We need the front prong of a toy-sized barbell rack on a steel ornament. There are two per figure, so 120 a year.

It is joined to the front of an upright, a 6 mm steel rod that stands vertical to 88 mm above the shelf and then leans back by 20 degrees, ending 110 mm up. Prong and upright should form a fork that looks ready for a 6 mm bar, at about the height of the lifter's head, whose top is 84 mm up. No bar ever lies in it. A stray hand may push on the prong's tip with 50 N, and it must not bend. The ornament stands indoors.

A short stub of 6 mm S355 rod matches the upright and can come from the same kind of stock. It is 17 mm long on its axis, sawn and tumbled.

The lower end is mitred at 60°. Set against the vertical upright, this makes the stub rise forwards at 30° from vertical, and with the upright's own lean the fork opens at 50°. The mitre is an oval 12 mm tall, so the stub lines itself up along the upright while it is welded. A square end would touch at one point only.

The upper end is cut square. With 50 N at the tip the moment is at most 50 x 17 = 850 Nmm, or 40 MPa on 21.2 mm³, so strength does not decide the size.

The part in CadQuery (millimetres):

```python
"""Rest, the rack's front prong. Its axis is drawn along Z, from the middle of the mitre at the origin.
On the figure it leans 30 degrees from vertical, towards -X, which is the front."""

import math

import cadquery as cq

ROD_D = 6  # bar and rack
REST_L = 17
REST_LEAN = 30
d = ROD_D
length = REST_L
start = 90 - REST_LEAN

# side view of the rod's extent: slanted foot, square top
rise = d * math.tan(math.radians(start))
profile = (
    cq.Workplane("XZ")
    .polyline([(-d, -rise), (d, rise), (d, length), (-d, length)])
    .close()
    .extrude(d, both=True)
)

rod = (
    cq.Workplane("XY", origin=(0, 0, -d))
    .circle(d / 2)
    .extrude(length + 2 * d)
    .intersect(profile)
)

result = rod
```
